This is the cutter of a battery lawn mower: 280 mm tip circle, 3,300 rpm, driven with 0.6 N m and 0.9 at peak. It is joined for good to a steel centre disc, 104 mm across, and lies on the disc's upper face, which is the datum. A hub flange of 92 mm diameter comes down through its middle on to that same face. Hub and retaining hooks reach 7.5 mm below the datum within a radius of 47 mm, and must not drag on the cut grass. It meets twigs, sand and the odd stone, is always wet, and owners will want long intervals between changes. 20,000 go out with mowers each year.

The blade needs a hard edge, a body that won't shatter, and little weight. It is stamped from 1.6 mm C45, hardened to 44 HRC with the disc welded on, ground and zinc plated. Plating leaves hydrogen in steel this hard, which can crack an arm days later, so the blades must be baked at 200 °C for 16 hours, starting within four hours of plating. That is too cool to soften the edge.

Three arms taper from about 80 mm wide to 10 mm at the tips. Each has an edge on both sides, so six edges are ground at 28° over the outer 30 mm, where the cutting is done.

A 95 mm hole clears the hub's flange and leaves a ring 4.5 mm wide on the disc for the weld.

Two bends of 16° crank each arm down 11 mm. The tips then run 3.5 mm below the hooks, so the hub passes over the stubble. The crank also costs strength: an arm pulls outward with about 550 N at its first bend at speed, and 550 x 11 / 34 mm³ gives 180 MPa of bending at most, low for this steel. The bends have a 6 mm inner radius, gentle enough for the sheet.

The model, in build123d:

```python
"""Blade. Each arm is cranked down by two bends, and its tip is ground on both edges."""

import math
from build123d import *

TIP_R, TIP_HALF, FLANK, BLADE_T = 140, 5, 74, 1.6
NOTCH_FLOOR, NOTCH_HALVES = 65, (33, 46)
BLADE_KNEE = 64
BLADE_RAMP = 38
BLADE_SLOPE = 16
BLADE_BEND_R = 6
BEVEL_ANGLE, BEVEL_FROM, BLADE_CORNER = 28, 110, 2
BLADE_HOLE = 95
BLADE_DROP = BLADE_RAMP * math.sin(math.radians(BLADE_SLOPE)) + (2 * BLADE_BEND_R + BLADE_T) * (1 - math.cos(math.radians(BLADE_SLOPE)))
CUT = Mode.SUBTRACT
KEEP = Mode.INTERSECT
FOOT = (Align.CENTER, Align.CENTER, Align.MIN)


def polar(r, angle, at=(0, 0)):
    return at[0] + r * math.cos(math.radians(angle)), at[1] + r * math.sin(math.radians(angle))


def outline(points, radius=0):
    """A flat face that looks up, with rounded corners."""
    turn = sum(a[0] * b[1] - a[1] * b[0] for a, b in zip(points, points[1:] + points[:1]))
    face = Face(Wire.make_polygon(points if turn > 0 else points[::-1]))
    return face.fillet_2d(radius, face.vertices()) if radius else face


def plan_prism(face, z0=-120, z1=220):
    return Solid.extrude(Pos(0, 0, z0) * face, (0, 0, z1 - z0))


def holes(spots, z0, z1, d, mode=CUT):
    """Straight holes along Z."""
    with Locations(*[(x, y, min(z0, z1)) for x, y in spots]):
        Cylinder(d / 2, abs(z1 - z0), align=FOOT, mode=mode)


def blade_arm():
    """The left edge of the arm on +X: tip, shoulder, and the corner of the notch in its flank."""
    floor, flank = NOTCH_HALVES
    in_arm = lambda out, along: (out / 2 + along * math.sqrt(0.75), out * math.sqrt(0.75) - along / 2)
    return [(math.sqrt(TIP_R**2 - TIP_HALF**2), TIP_HALF), in_arm(FLANK, flank), in_arm(NOTCH_FLOOR, floor)]


def blade_outline(half):
    """The three-pointed outline, from one edge of an arm."""
    arm = [(x, -y) for x, y in half[::-1]] + half
    return [polar(math.hypot(x, y), a + math.degrees(math.atan2(y, x))) for a in (0, 120, 240) for x, y in arm]


def blade_edges():
    """The six cutting edges, each with the metal on its left."""
    tip, shoulder = [Vector(*p) for p in blade_arm()[:2]]
    way = (tip - shoulder).normalized()
    a, b = shoulder + way * ((BEVEL_FROM - shoulder.X) / way.X), tip + way * 3
    pair = [(b, a), (Vector(a.X, -a.Y), Vector(b.X, -b.Y))]
    return [[p.rotate(Axis.Z, turn) for p in edge] for turn in (0, 120, 240) for edge in pair]


r = BLADE_BEND_R + BLADE_T / 2
with BuildPart(mode=Mode.PRIVATE) as arm:
    with BuildSketch(Plane.XZ):
        with BuildLine() as middle:
            flat = Line((0, BLADE_T / 2), (BLADE_KNEE, BLADE_T / 2))
            knee = JernArc(flat @ 1, flat % 1, r, -BLADE_SLOPE)
            ramp = PolarLine(knee @ 1, BLADE_RAMP, -BLADE_SLOPE)
            ankle = JernArc(ramp @ 1, ramp % 1, r, BLADE_SLOPE)
            PolarLine(ankle @ 1, 50, 0)
        trace(middle.line, BLADE_T)
    extrude(amount=120, both=True)
    add(plan_prism(outline([(0, 0), polar(200, -60), (200, 0), polar(200, 60)])), mode=KEEP)
with BuildPart() as blade:
    with PolarLocations(0, 3):
        add(arm.part)
    add(plan_prism(outline(blade_outline(blade_arm()), BLADE_CORNER)), mode=KEEP)
    holes([(0, 0)], 0, BLADE_T, BLADE_HOLE)
    for a, b in blade_edges():
        with BuildSketch(Plane(a - Vector(0, 0, BLADE_DROP), x_dir=Vector(0, 0, 1).cross(b - a), z_dir=b - a)):
            Polygon((0, 0), polar(5, BEVEL_ANGLE), (-1, 3), (-1, 0), align=None)
        extrude(amount=(b - a).length, mode=CUT)

result = blade.part
```
